- Job: rear shell of a toy robot's torso. It closes the chest and carries the circuit board.
- Datum: X from the middle, Y above the floor, Z forward from the seam.
- Screws 2 x 16 enter from behind at X ±10.5, Y 85.2 and X ±22.2, Y 66. At each, a neck or pelvis lug fills Z 0 to -2.4, with a 4 mm boss down to -3.2.
- Shoulder pegs, 8 mm, centred at X ±34.9, Y 84.4, rising outward at 20 degrees. Their 12 mm flanges start 11.5 mm inboard of that centre; an 8 x 1 O-ring beside each gives friction.
- Board: front face at Z -14.6, screws at X -9.6, Y 77.3 and X 9.3, Y 60.5. Its plugs face forward and are fitted after this shell.
- Cover over the board: 34.6 x 40 mm, Y 52 to 92, edge at Z -11.4.
- Battery: rear at Z 10, Y 58 to 83, with 2 mm of foam on it; it may swell by 0.8 mm.
- Neck: half an ellipse, 33.6 mm wide, centred on Z -1.3 and reaching Z -12.1. Its floor is at Y 93.1 at the seam and rises 1 degree to the rear, with two tails at X ±4.6 to 7, Y 87.2 to 90.4, reaching Z -11.4.
- Pelvis: its top meets this shell's lower edge, at Y 55.2 at the seam and falling 1 degree to the rear. Two keys at X ±12.2 to 14.2 stand up inside the shell to Y 57.6, back to Z -8.3.
- 100,000 a year; falls of 0.8 m.

The plugs settle the layout: they are fitted when the shell is already on. I sink a flat deck at Z -11.4 into the back and cut a stepped window through it, about 24 x 22 mm, so that the leads can be drawn out and plugged in by hand. Two 4.2 mm posts beside the window hold the board 3.2 mm off the deck.

The shell is ABS, injection moulded, with 2.3 mm walls. Its four screw tubes stop 0.1 mm short of the lugs, so the screws clamp the lugs' bosses on the socket floors and not the lugs on the tubes' rims.

Flat pads inside the wall face the shoulder flanges. Each half bore is 8.2 mm and widens to 9.6 mm for the O-ring, which squeezes its 1 mm cord to 0.78.

Two ribs end at Z 8.5 and press the foam by 0.5 mm; the 1.5 mm left can take the swelling. The neck lies 0.15 mm over the top of the deck and comes down on it under a hard push, and slots take its tails, so such a push on the head goes into this shell as well as the screws.

The notch round the neck is the neck's own ellipse, centred on Z -1.3 and grown by 0.45 mm, so it clears the neck by 0.44 to 0.45 mm all round. A notch centred on Z 0 with the same 0.45 mm at the rear would clear it by only 0.02 mm near X ±15, Z -6, which the scatter of the mouldings would use up. From Z -1.3 to the seam the notch's sides are straight: the ellipse would close in there by 0.12 mm a side and catch in the mould, which opens along Z.

The part in CadQuery (millimetres):

```python
"""Back."""

import math
import cadquery as cq

WALL = 2.3
DRAFT = 0.75  # bosses and ribs
SHUT_DRAFT = 3  # windows and notches
PAST = 1.0  # skins run this far past the seam
FAR = 45  # beyond every shell
GAP = 0.1  # between the screw tubes and the lugs
PLAY = 0.2  # moulded pegs in their bores
SCREW_L = 8
PILOT_D = 1.6
CLEAR_D = 2.3
BOSS_D = 4.0
SOCKET_D = 4.2
WELL_D = 4.2
TUBE_D = 6.2
WELL_FLOOR = 1.2
LUG_T = 2.4
HEAD_BACK = 1.3  # the helmet's seam lies behind the torso's
NECK_HALF = 16.8
NECK_REAR = 10.8
NECK_FLOOR = 93.1
NECK_HOOK, LINTEL = (4.6, 7, 87.2), 2.7  # x, x and bottom; the deck's top bar lies between the hooks and the neck
BOARD_T = 1.0
TORSO = [(94.7, 12, 94.2, 11, 2.6, 94.4, 8, 2.6), (94.5, 19, 92.6, 17.6, 2.8, 93.7, 12.6, 3.2), (93.3, 23.2, 89.5, 23, 2.9, 91.6, 14.8, 3.4),
         (88.5, 25.8, 84.5, 28, 2.9, 87, 15.6, 3.5), (81.5, 28.3, 78, 32, 2.7, 81, 15.8, 3.5), (73.5, 30.7, 71, 34.8, 2.6, 73.5, 15.7, 3.4),
         (67, 31, 64, 36.2, 2.4, 67, 15.3, 3.2), (62, 28.9, 58, 36.4, 2.4, 62, 14.8, 3.3), (58, 27.7, 52, 35.8, 2.3, 58, 13.9, 3.2),
         (54.5, 23.8, 47, 34.6, 2.4, 54.5, 12, 3.2), (51, 20, 43, 33.3, 2.3, 51, 9.5, 3)]
WAIST_Y = 55.2
NECK_SCREWS = [(10.5, 85.2), (-10.5, 85.2)]
WAIST_SCREWS = [(22.2, 66), (-22.2, 66)]
TORSO_SEAT = -3.2
CELL = (37, 25, 8)
CELL_Y = 70.2
CELL_Z = 18
CUSHION_T = 2
CUSHION_SQUEEZE = 0.5
PACK_BASE = [(0, 92), (15.6, 92, 3), (17.4, 60, 8), (14.6, 52, 4), (0, 52)]
DECK_Z = -11.4
PANEL_SCREW = (-9.6, 77.3)
BOARD_SCREW = (9.3, 60.5)
BOARD_Z = -14.6
SHOULDER_AT = (34.9, 84.4)
SHOULDER_TILT = 20
SHOULDER_BASE = -6.3
PEG_D = 8
PEG_FLANGE = -11.5
RING_CORD = 1
RING_GLAND = 0.78


def slope(degrees):
    return math.tan(math.radians(degrees))


def ease(t):
    t = min(max(t, 0), 1)
    return t * t * (3 - 2 * t)


def blend(rows, steps):
    """More rows, steps to each interval, on a cubic spline through the given ones."""
    n, columns = len(rows), []
    for p in zip(*rows):
        d = [0.0] * n
        for i in list(range(n)) * 20:
            if 0 < i < n - 1:
                d[i] = (3 * (p[i + 1] - p[i - 1]) - d[i - 1] - d[i + 1]) / 4
            else:
                j = 1 if i == 0 else n - 2
                d[i] = (3 * (p[j] - p[i]) * (j - i) - d[j]) / 2
        spots = [(k // steps, (k // steps + 1) % n, k % steps / steps) for k in range((n - 1) * steps + 1)]
        columns.append([p[i] + (p[j] - p[i]) * ease(t) + t * (1 - t) * ((1 - t) * d[i] - t * d[j]) for i, j, t in spots])
    return list(zip(*columns))


def arch(n, depth, count, lean=0.03):
    """A half section as (across from -1 to 1, height over the seam). Fullness n: 2 is an ellipse, 4 nearly square."""
    points = []
    for k in range(count + 1):
        c, s = -math.cos(math.pi * k / count), abs(math.sin(math.pi * k / count))
        r = (abs(c) ** n + s**n) ** (-1 / n)
        points.append((c * r * (1 - lean * s * r), (depth + PAST) * s * r - PAST))
    return points


def skin(sections, inset=0.0):
    """The solid through sections of points, moved in by inset."""
    grid = [[cq.Vector(*p) for p in section] for section in sections]
    rows, count, wires = len(grid), len(grid[0]), []
    centre = sum((p for section in grid for p in section), cq.Vector()) * (1 / (rows * count))

    def normal(i, j):
        a, b = max(j - 1, 0), min(j + 1, count - 1)
        return (grid[i][b] - grid[i][a]).cross(grid[min(i + 1, rows - 1)][j] - grid[max(i - 1, 0)][j]).normalized()

    out = math.copysign(1, normal(rows // 2, count // 2).dot(grid[rows // 2][count // 2] - centre))
    for i, section in enumerate(grid):
        points = [p - normal(i, j) * (out * inset) for j, p in enumerate(section)]
        if i in (0, rows - 1):  # the ends stay flat
            across = (section[count // 3] - section[0]).cross(section[2 * count // 3] - section[0]).normalized()
            level = sum(p.dot(across) for p in points) / count
            points = [p + across * (level - p.dot(across)) for p in points]
        curve = cq.Edge.makeSpline(points, parameters=[float(k) for k in range(count)])
        wires.append(cq.Wire.assembleEdges([curve, cq.Edge.makeLine(curve.endPoint(), curve.startPoint())]))
    return cq.Solid.makeLoft(wires)


def both_sides(half):
    """A symmetric outline from its right half."""
    return [p for p in half if p[0]] + [(-p[0], *p[1:]) for p in half[::-1] if p[0]]


def outline(points, z, grow=0.0):
    """A closed wire at height z through corners (x, y, radius), grown outward."""
    corners = [cq.Vector(p[0], p[1], z) for p in points]
    turn = math.copysign(1, sum(a.cross(b).z for a, b in zip(corners, corners[1:] + corners[:1])))
    spans = []
    for i, p in enumerate(corners):
        a, b = (p - corners[i - 1]).normalized(), (corners[(i + 1) % len(corners)] - p).normalized()
        p = p + cq.Vector(a.y + b.y, -a.x - b.x, 0) * (turn * grow / (1 + a.dot(b)))
        if len(points[i]) < 3:
            spans.append([p])
            continue
        radius, half = max(points[i][2] + grow * turn * math.copysign(1, a.cross(b).z), 0.2), math.acos(a.dot(b)) / 2
        spans.append([p - a * (radius * math.tan(half)), p + (b - a).normalized() * (radius * (1 / math.cos(half) - 1)), p + b * (radius * math.tan(half))])
    edges = []
    for span, following in zip(spans, spans[1:] + spans[:1]):
        edges += [cq.Edge.makeThreePointArc(*span)] if len(span) == 3 else []
        edges.append(cq.Edge.makeLine(span[-1], following[0]))
    return cq.Wire.assembleEdges(edges)


def prism(points, start, end, draft=DRAFT, grow=0.0):
    """An outline drawn from start to end along Z, widening by the draft."""
    return cq.Solid.makeLoft([outline(points, start, grow), outline(points, end, grow + abs(end - start) * slope(draft))], True)


def box(x0, x1, y0, y1, radius=None):
    return [(*p, radius) if radius else p for p in ((x0, y0), (x1, y0), (x1, y1), (x0, y1))]


def pin(at, d, start, end, draft=DRAFT):
    """A round boss or hole along Z, d across at its start, widening by the draft."""
    plane, length = cq.Plane((*at, start), (0, -1, 0), (0, 0, end - start)), abs(end - start)
    if draft:
        solid = cq.Solid.makeCone(d / 2, d / 2 + length * slope(draft), length)
    else:
        solid = cq.Solid.makeCylinder(d / 2, length)
    return solid.moved(cq.Location(plane))


def ring_bore(d, start, step, end):
    """A bore along X for a peg d across, widened from start to step for its friction ring."""
    gland, r = d / 2 + RING_GLAND, (d + PLAY) / 2
    profile = [(start, 0), (start, gland), (step, gland), (step + 0.1, r), (end, r), (end, 0)]
    return cq.Workplane("XY").polyline(profile).close().revolve(360, (0, 0, 0), (1, 0, 0)).val()


def upright(points, bottom, top, draft=0.0):
    """A prism along Y whose outline is given in x and Z."""
    return prism(points, -bottom, -top, draft).rotate(cq.Vector(0, 0, 0), cq.Vector(1, 0, 0), 90)


def crosswise(points):
    """A prism along X whose outline is given in Z and Y."""
    return prism(points, -FAR, FAR, 0).rotate(cq.Vector(0, 0, 0), cq.Vector(0, 1, 0), -90)


def with_mirror(shapes):
    return [*shapes, *(s.mirror("YZ") for s in shapes)]


def pilots(screws, seat, depth):
    return [pin(at, PILOT_D, seat, seat + depth, -0.6) for at in screws]


def tubes(screws, mouth):
    return [pin(at, TUBE_D, mouth, -FAR) for at in screws]


def sockets(screws, seat, mouth):
    return [pin(at, SOCKET_D, seat, mouth + 0.5, 1.2) for at in screws]


def wells(screws, seat):
    return [pin(at, WELL_D, seat - WELL_FLOOR, -FAR).fuse(pin(at, CLEAR_D, seat, seat - WELL_FLOOR, 0)) for at in screws]


def neck_prism(depth, grow, bottom, top):
    """The neck's half ellipse, with straight sides from its middle past the seam, so that the mould can open."""
    half = NECK_HALF + grow
    return (
        cq.Workplane("XZ", origin=(0, bottom, 0))
        .moveTo(-half, PAST)
        .lineTo(-half, -HEAD_BACK)
        .ellipseArc(half, depth + grow, 180, 360)
        .lineTo(half, PAST)
        .close()
        .extrude(bottom - top)
    )


def back(inset=0.0):
    return skin([[(c * half, y + (tip - y) * h / depth, -h) for c, h in arch(n, depth, 28, 0.02)] for y, half, _, _, _, tip, depth, n in blend(TORSO, 3)], inset)


def below_waist(level):
    """All below the waist line, which falls 1 degree to the rear."""
    return crosswise([(-FAR, level - FAR * slope(1)), (PAST, level + PAST * slope(1)), (PAST, level - 20), (-FAR, level - 20)])


def at_shoulders(shapes):
    return with_mirror([s.moved(cq.Location((*SHOULDER_AT, 0), (0, 0, 1), SHOULDER_TILT)) for s in shapes])


def shoulder_pads():
    """Flat faces inside the wall for the flanges of the shoulder pegs."""
    return at_shoulders([prism(box(PEG_FLANGE + PLAY, -8.6, -7, 7), 0, -FAR, 0.5)])


def shoulder_bores():
    return at_shoulders([ring_bore(PEG_D, PEG_FLANGE - 0.5, PEG_FLANGE + PLAY + 1.3 * RING_CORD, SHOULDER_BASE)])


def back_skin():
    front = cq.Solid.makeBox(400, 400, 100, cq.Vector(-200, -200, 0))
    shell = back().cut(front).clean()
    shell = shell.cut(prism(both_sides(PACK_BASE), DECK_Z, -FAR, 1, 0.15)).clean()  # deck under the back panel
    return shell.fuse(*[pin(at, BOSS_D + 0.2, BOARD_Z, DECK_Z + 0.5) for at in (PANEL_SCREW, BOARD_SCREW)]).clean()


def back_room():
    room = back(WALL).cut(prism(both_sides(PACK_BASE), DECK_Z + WALL, -FAR, 1, WALL)).clean()
    room = room.cut(*tubes(NECK_SCREWS + WAIST_SCREWS, -LUG_T - GAP), *shoulder_pads()).clean()
    return room.cut(*[pin(at, BOSS_D + 0.2, BOARD_Z + SCREW_L + 0.6, -FAR) for at in (PANEL_SCREW, BOARD_SCREW)]).clean()  # cover the screws' tips


def neck_notch():
    """Room for the neck; the top of the deck stays, to catch it under a push."""
    return neck_prism(NECK_REAR, 0.45, NECK_FLOOR - 2.4, 100).cut(cq.Workplane(obj=prism(box(-15, 15, 88, NECK_FLOOR), DECK_Z + WALL, -20))).val()


def cell_ribs():
    """They hold the cell on its bed through a foam cushion, which lets it swell by a tenth."""
    return with_mirror([prism(box(13.2, 14.8, CELL_Y - 5.7, CELL_Y + 6.8, 0.7), CELL_Z - CELL[2] - CUSHION_T + CUSHION_SQUEEZE, DECK_Z + WALL - 0.5, 0.5)])


def back_holes():
    screws = NECK_SCREWS + WAIST_SCREWS
    waist_way = upright(both_sides([(22.4, 1), (21.6, -4.6, 8), (18.4, -8.4, 6), (12, -8.6)]), WAIST_Y - 1, WAIST_Y + 3, DRAFT * 0)  # blunts the inner edge
    return [*sockets(screws, TORSO_SEAT, -LUG_T), *shoulder_bores(), neck_notch(), waist_way, below_waist(WAIST_Y)]


def back_windows():
    plugs = [(11.5, 80.8, 1), (-5.8, 80.8, 1), (-5.8, 73.5, 1), (-12.5, 73.5, 1), (-12.5, 58.5, 1), (5.5, 58.5, 1), (5.5, 64.3, 1), (11.5, 64.3, 1)]
    x0, x1, low = NECK_HOOK
    hooks = with_mirror([prism(box(x0 - 0.15, x1 + 0.15, low - 0.15, NECK_FLOOR - LINTEL), DECK_Z + WALL + 0.3, DECK_Z - 1, SHUT_DRAFT)])
    return [*wells(NECK_SCREWS + WAIST_SCREWS, TORSO_SEAT), prism(plugs, DECK_Z + WALL + 0.5, DECK_Z - 1, SHUT_DRAFT), *hooks, *pilots([PANEL_SCREW, BOARD_SCREW], BOARD_Z - BOARD_T, SCREW_L + 0.6)]


shell = back_skin().cut(back_room()).clean()
shell = shell.fuse(*cell_ribs()).clean()
shell = shell.cut(*back_holes()).clean()
shell = shell.cut(*back_windows()).clean()

result = cq.Workplane(obj=shell)
```
